Please design the bottom tray of a stacking bench instrument. Datum: bench level, middle of the front; x right, y back, z up.

- It lies between x ±162.5 and y 8 to 430. The side panels start at z 16.5.
- It carries a steel case 310 wide, underside at z 6, from y 75 to 427 (from y 64 left of x -76). The case must not slide forward. Screw heads 5.6 across and 2.4 high stand out below it at x -138.5, -62.5, -36, 42.5, 71 and 144.
- Case and stack press down with 385 N, mostly along the case's side walls.
- The module below has domes 12 across and 2 high at x ±140, y 418. Our underside must drop over them without resting on them.
- Side panels hook in at y 70 and 400, z 25. Each hook is 9 high, and its barb catches at x ±160.1.
- A leak pan lies in front of the case; its rim is at z 17 and can be held at x 67, y 17. Its underside, to be carried, is at z 5.5 at x 79 and rises 3.5 % to both sides; a well 15 square at x 79, y 45 reaches down to z 3.5. Its hose spout, 7.7 across at x 37, z 9.5, needs the front clear within 70 of (0, -24).
- A 20 x 7.6 button passes the front at x -138.5, z 8.7.
- A serial label is sunk into the front at x 96.5 to 149.5, z 4.5 to 12.5.

Indoor use, wiped damp, flame-retardant. 1,500 a year.

A tray with lugs, ribs and openings at 1,500 a year points to injection moulding. PC-ABS V0 gives the flame rating and tough snap lugs. Walls are 2.5 mm with 1° of draft.

The case stands on 1.5 mm ribs, 2.5 mm above the floor; one runs at x ±150, close to each side wall. Taller ribs end 0.2 mm in front of the case and stop it.

Four ring feet, 17 over 13 mm and 1 mm high, take the load: 96 N on 94 mm² is 1 MPa. The rear two are sunk 1.1 mm further inside, so a 2 mm dome has 2.1 mm of depth and the ring carries. That leaves 1.4 mm of floor there.

Lugs 16 mm wide and 2.1 mm thick rise 19 mm above the rim, with windows 9.2 mm high for the hooks. A sprung clip, 8 mm wide, holds the pan's rim; a window under its barb lets the mould core it. The front is arched at 70 mm radius and notched for the spout. Slides form the lugs' windows, the button's opening and the label's recess.

CAD program (CadQuery, mm):

```python
"""Base."""

import cadquery as cq

WIDTH = 345
HEIGHT = 140
HALF = WIDTH / 2
WALL, DRAFT = 2.5, 1
INNER_R, SHUT_OFF = WALL / 2, 3  # inside corners; lean of faces along which cavity and core shut
SHELL_X, SHELL_Y, SHELL_H, FOOT_H = 162.5, (8, 430), 15.5, 1  # the tray's half width, front and back, rim and feet
BASE_FLOOR = FOOT_H + WALL
ARCH_R, ARCH_Y = 70, -24
DOME_X = 140
DOME_Y = 418
FRONT_FOOT_Y = 85  # under the steel case, which carries the stack
LUG_X, LUG_W, LUG_H = (160.2, 162.3), 16, 19
HOOKS, HOOK_Z, HOOK_W, HOOK_TIP, HOOK_NECK = ((70, -1), (400, 1)), 115, 9, 157, 0.3  # y and side of each barb
TAB_NOTCH_X = (-110, 93, 136)
LABEL_X = (96.5, 149.5)
LABEL_Z = (4.5, 12.5)
RIB_X, RIB_Y = (-110, -30, 20, 130), (150, 340)
BUTTON_X = -138.5
BUTTON_Z = 8.7
BUTTON_W = 20
BUTTON_H = 7.6
PAN_Y = 11
PAN_Z = 17
PAN_WALL = 1.5
PAN_LOW = 7
PAN_FALL = 0.035
CLIP_X, CLIP_Y, CLIP_W = 67, 17, 8  # holds the pan down beside the spout
SPOUT_X = 37
SPOUT_Y = 23
HOOD_X = 79
CASE_X = 155
CASE_Y = (75, 427)
CASE_Z = 6
STEP_X = (-76, -65)
STEP_Y = 64


def about(middle, size):
    return middle - size / 2, middle + size / 2


def level(z):
    return cq.Workplane("XY", origin=(0, 0, z))


def front(x, y, z):
    """Workplane in x and z; depths count toward the viewer."""
    return cq.Workplane("XZ", origin=(x, y, z))


def prism(x, y, z, depth, draft=0):
    """A rectangle extruded from height z, narrowing by the draft."""
    return (
        level(z)
        .center(sum(x) / 2, sum(y) / 2)
        .rect(abs(x[1] - x[0]), abs(y[1] - y[0]))
        .extrude(depth, taper=draft)
    )


def block(x, y, z):
    return prism(x, y, z[0], z[1] - z[0])


def shell_plan(inset):
    return (
        cq.Sketch()
        .push([(0, sum(SHELL_Y) / 2)])
        .rect(2 * (SHELL_X - inset), SHELL_Y[1] - SHELL_Y[0] - 2 * inset)
        .reset()
        .push([(0, ARCH_Y)])
        .circle(ARCH_R + inset, mode="s")
        .reset()
        .vertices()
        .fillet(1.5)
        .reset()
    )


def shell():
    """A tray with an arched recess and four lugs for the side panels' hooks."""
    tray = (
        level(SHELL_H)
        .placeSketch(shell_plan(0))
        .extrude(FOOT_H - SHELL_H, taper=DRAFT)
        .faces("<Z")
        .edges()
        .fillet(0.8)
    )
    # The inside, its floor rounded into its walls
    room = (
        level(SHELL_H)
        .placeSketch(shell_plan(WALL))
        .extrude(BASE_FLOOR - SHELL_H, taper=DRAFT)
        .faces("<Z")
        .edges()
        .fillet(INNER_R)
    )
    tray = tray.cut(room)
    for hand in (-1, 1):
        for y, barb in HOOKS:
            lug = prism([hand * x for x in LUG_X], about(y, LUG_W), SHELL_H, LUG_H, 0.6)
            window = block(
                (hand * HOOK_TIP, hand * WIDTH),
                (y + barb * (HOOK_NECK + 0.1), y - barb * 2),
                about(HEIGHT - HOOK_Z, HOOK_W + 0.2),
            )
            tray = tray.union(lug).cut(window)
    return tray


def pan_floor(x):
    return PAN_LOW + PAN_FALL * abs(x - HOOD_X)


base = shell()

feet = [(x, y) for y in (DOME_Y, FRONT_FOOT_Y) for x in (-DOME_X, DOME_X)]
base = base.union(level(0).pushPoints(feet).circle(17 / 2).circle(13 / 2).extrude(FOOT_H))
base = base.cut(level(FOOT_H).pushPoints(feet[:2]).circle(13 / 2).extrude(1.1))  # takes the domes of the module below

for x in RIB_X:  # ribs carry the case and the pan, and stop the case at the front
    stop = (STEP_Y if x < STEP_X[0] else CASE_Y[0]) - 0.2
    base = base.union(block(about(x, 1.5), (stop, SHELL_Y[1] - 2), (BASE_FLOOR, CASE_Z)))
    base = base.union(
        prism(about(x, 1.5), (stop - 22, stop), BASE_FLOOR, pan_floor(x) - PAN_WALL - BASE_FLOOR, 0.6)
    )

for hand in (-1, 1):  # ribs under and beside the case's side walls
    base = base.union(
        block(about(hand * (CASE_X - 5), 1.5), (CASE_Y[0], SHELL_Y[1] - 2), (BASE_FLOOR, CASE_Z))
    )
    for y in RIB_Y:
        base = base.union(
            prism((hand * (CASE_X + 0.3), hand * (SHELL_X - 1)), about(y, 1.5), BASE_FLOOR, 10, 0.6)
        )

back, barb, top = CLIP_Y - 1.8, CLIP_Y + 0.8, PAN_Z + 2.5
clip = [(back - 0.3, BASE_FLOOR), (barb, BASE_FLOOR), (barb, PAN_Z + 0.6), (CLIP_Y - 0.3, top), (back, top)]
base = base.union(
    cq.Workplane("YZ")
    .polyline(clip)
    .close()
    .extrude(HALF)
    .intersect(prism(about(CLIP_X, CLIP_W), about(CLIP_Y, 6), BASE_FLOOR, top, 0.6))
)

# The button's opening and the recess for the serial label
base = base.cut(front(BUTTON_X, PAN_Y, BUTTON_Z).rect(BUTTON_W + 0.6, BUTTON_H + 0.6).extrude(40))
base = base.cut(
    front(sum(LABEL_X) / 2, SHELL_Y[0] + 0.6, sum(LABEL_Z) / 2)
    .rect(LABEL_X[1] - LABEL_X[0], LABEL_Z[1] - LABEL_Z[0])
    .extrude(40)
    .edges("|Y")
    .fillet(1)
)

# Notch for the spout, and three spare ones, 1 mm deep, in the front rim
base = base.cut(
    prism(about(SPOUT_X, 9.2), (SPOUT_Y, SPOUT_Y + 22), SHELL_H, BASE_FLOOR - SHELL_H, SHUT_OFF)
)
for x in TAB_NOTCH_X:
    base = base.cut(block(about(x, 8), (SHELL_Y[0] - 1, PAN_Y), (SHELL_H - 1, SHELL_H)))

# Opens the floor under the barb of the pan's clip
base = base.cut(prism(about(CLIP_X, CLIP_W + 1), (CLIP_Y - 0.5, CLIP_Y + 2.5), -10, PAN_Z + 10.1, 0.6))

result = base
```
